Design the seat for a school-yard tricycle ridden by children of four to eight. Datum: the centre of the front fixing hole, on the top face of the frame tube.

- The tube is 25.4 mm square with 4 mm corners. It is straight to 137 mm behind the datum and slopes down to the rear at 9.5 degrees.
- It has two 6.6 mm holes on its centre line, the second 62 mm behind the first.
- The seat must not turn on the tube.
- It carries 935 N, and a drop of 624 N onto one side, 65 mm from the middle.
- It stands in sun and rain all year, and has no cover or padding.
- 10,000 are needed a year.

Sun, rain and hard use favour metal, and a pear-shaped pan with a deep rim suits a casting. I choose A380 aluminium, pressure die cast, tumbled and powder coated white, with 3 mm walls and 5 degrees of draft.

The pan is 214 mm long, about 180 mm wide and 23 mm deep. Notches in its end walls straddle the tube, with 0.51 mm to spare when coated where its flat sides begin, 4 mm down, so it can't turn. Two countersunk M6 holes match the tube.

Over the tube the skin thickens to a 6.3 mm spine, which tapers out 45 mm from the middle. Beyond it, 624 N x 20 mm = 12.5 N m bends about 145 mm of 3 mm skin: 57 MPa, before the cross rib at each screw helps. A380 yields at about 160 MPa.

The top edge has a 7 mm radius for the thighs, and three curved ridges 1 mm high give some grip.

Bare, the seat gets too hot. Of 1000 W/m² of full sun it takes in about 400, and its two faces shed about 14 per degree: 29 degrees over the air, or near 60 °C on a summer day, which can burn a bare thigh. So it has a white polyester powder coat, 0.06 to 0.08 mm thick. That takes in about 250 and sheds about 23 per degree, so it stays some 11 degrees over the air. The notches are cast with 0.67 mm to spare, of which the coat takes up to 0.16 mm. The model below is the casting before it is coated.

The part in CadQuery (millimetres):

```python
"""Saddle, before its white powder coat. x runs to the rear, and z up from the rim; the brief's datum is at (247, 0, 16.7). The backbone is the frame tube."""

import math

import cadquery as cq

SQUARE = 25.4
SADDLE_NOSE, SADDLE_NOSE_W, SADDLE_HIPS, SADDLE_HIPS_W, SADDLE_TAIL = 142, 38, 300, 194, 356  # the outline's corners, before rounding
SADDLE_TOP, SADDLE_H, SADDLE_EDGE, SADDLE_CORNER, SADDLE_NOSE_R, SADDLE_DRAFT = 19, 23, 7, 40, 14, 5
SADDLE_WALL, SADDLE_RIB, SADDLE_RIB_H, SADDLE_NOTCH, NOTCH_CORNER = 3, 1.8, 16, SQUARE + 2, 3
SPINE_W, SPINE_FOOT = 36, 90  # the skin thickens to a solid spine, which carries the wings across the backbone
SADDLE_BED = SADDLE_H - SADDLE_TOP + SQUARE / 2  # over its rim: where it lies on the backbone
SADDLE_BOLTS = (247, 309)
BOLT_HOLE = 6.6
SCREW_HEAD = 13.44
RIDGES, RIDGE_X, RIDGE_ARC, RIDGE_W, RIDGE_H = (42, 56, 88), 240, 90, 7, 1  # curved ridges on the top


def saddle_form(inset=0):
    """The pear-shaped pan as a solid, its rim on z = 0; inset gives the room inside."""
    corner = SADDLE_HIPS_W / 2
    plan = (
        cq.Sketch()
        .segment((SADDLE_HIPS, corner), (SADDLE_NOSE, SADDLE_NOSE_W / 2))
        .segment((SADDLE_NOSE, SADDLE_NOSE_W / 2), (SADDLE_NOSE, -SADDLE_NOSE_W / 2))
        .segment((SADDLE_NOSE, -SADDLE_NOSE_W / 2), (SADDLE_HIPS, -corner))
        .arc((SADDLE_HIPS, -corner), (SADDLE_TAIL, 0), (SADDLE_HIPS, corner))
        .assemble()
        .vertices(">X")
        .fillet(SADDLE_CORNER)
        .reset()
        .vertices("<X")
        .fillet(SADDLE_NOSE_R)
        .reset()
    )
    if inset:
        plan = plan.wires().offset(-inset, mode="i").reset()
    return (
        cq.Workplane()
        .placeSketch(plan)
        .extrude(SADDLE_H - inset, taper=SADDLE_DRAFT)
        .faces(">Z")
        .edges()
        .fillet(SADDLE_EDGE - inset)
    )


def saddle_ridge(r):
    """A curved ridge with 45 degree flanks and round ends."""
    foot, crest = RIDGE_W / 2, RIDGE_W / 2 - RIDGE_H
    axis = (RIDGE_X, 0, 0), (RIDGE_X, 0, 1)
    section = cq.Workplane("XZ", origin=(RIDGE_X, 0, SADDLE_H))
    arc = (
        section
        .polyline([(r - foot, 0), (r + foot, 0), (r + crest, RIDGE_H), (r - crest, RIDGE_H)])
        .close()
        .revolve(RIDGE_ARC, (0, 0), (0, 1))
        .rotate(*axis, -RIDGE_ARC / 2)
    )
    end = (
        cq.Workplane("XZ", origin=(RIDGE_X + r, 0, SADDLE_H))
        .polyline([(0, 0), (foot, 0), (crest, RIDGE_H), (0, RIDGE_H)])
        .close()
        .revolve(180, (0, 0), (0, 1))
        .rotate(*axis, RIDGE_ARC / 2)
    )
    return arc.union(end).union(end.mirror("XZ"))


def saddle_outside():
    """What the die's cover half forms: the pan, its ridges and the countersunk holes."""
    outside = saddle_form()
    for r in RIDGES:
        outside = outside.union(saddle_ridge(r))
    return (
        outside.copyWorkplane(cq.Workplane(origin=(0, 0, SADDLE_H)))
        .pushPoints([(x, 0) for x in SADDLE_BOLTS])
        .cskHole(BOLT_HOLE, SCREW_HEAD, 90, SADDLE_H - SADDLE_BED)
    )


# the spine, and a cross rib at each bolt
ribs = (
    cq.Workplane("YZ")
    .polyline([
        (-SPINE_W / 2, SADDLE_BED),
        (SPINE_W / 2, SADDLE_BED),
        (SPINE_FOOT / 2, SADDLE_H - SADDLE_WALL),
        (-SPINE_FOOT / 2, SADDLE_H - SADDLE_WALL),
    ])
    .close()
    .extrude(SADDLE_TAIL)
)
rib_spread = 2 * SADDLE_RIB_H * math.tan(math.radians(1.5))
for x in SADDLE_BOLTS:
    rib = (
        cq.Workplane(origin=(x, 0, SADDLE_H - SADDLE_RIB_H))
        .rect(SADDLE_RIB, SADDLE_HIPS_W)
        .workplane(offset=SADDLE_RIB_H)
        .rect(SADDLE_RIB + rib_spread, SADDLE_HIPS_W + rib_spread)
        .loft()
    )
    ribs = ribs.union(rib)


def meets_skin(edge):
    """Whether a rib runs into the skin here, outside the spine."""
    at_rib = any(all(abs(v.X - x) < SADDLE_RIB for v in edge.Vertices()) for x in SADDLE_BOLTS)
    return at_rib and abs(edge.Center().y) > SPINE_FOOT / 2


room = saddle_form(SADDLE_WALL).cut(ribs).edges().filter(meets_skin).fillet(1)

# it straddles the backbone
notch_top = SADDLE_NOTCH / 2 - SADDLE_BED / math.tan(math.radians(87))
notch = (
    cq.Workplane("YZ")
    .polyline([
        (-SADDLE_NOTCH / 2, 0),
        (SADDLE_NOTCH / 2, 0),
        (notch_top, SADDLE_BED),
        (-notch_top, SADDLE_BED),
    ])
    .close()
    .extrude(2 * SADDLE_TAIL)
    .edges("|X and >Z")
    .fillet(NOTCH_CORNER)
)

result = saddle_outside().cut(room).cut(notch)
```
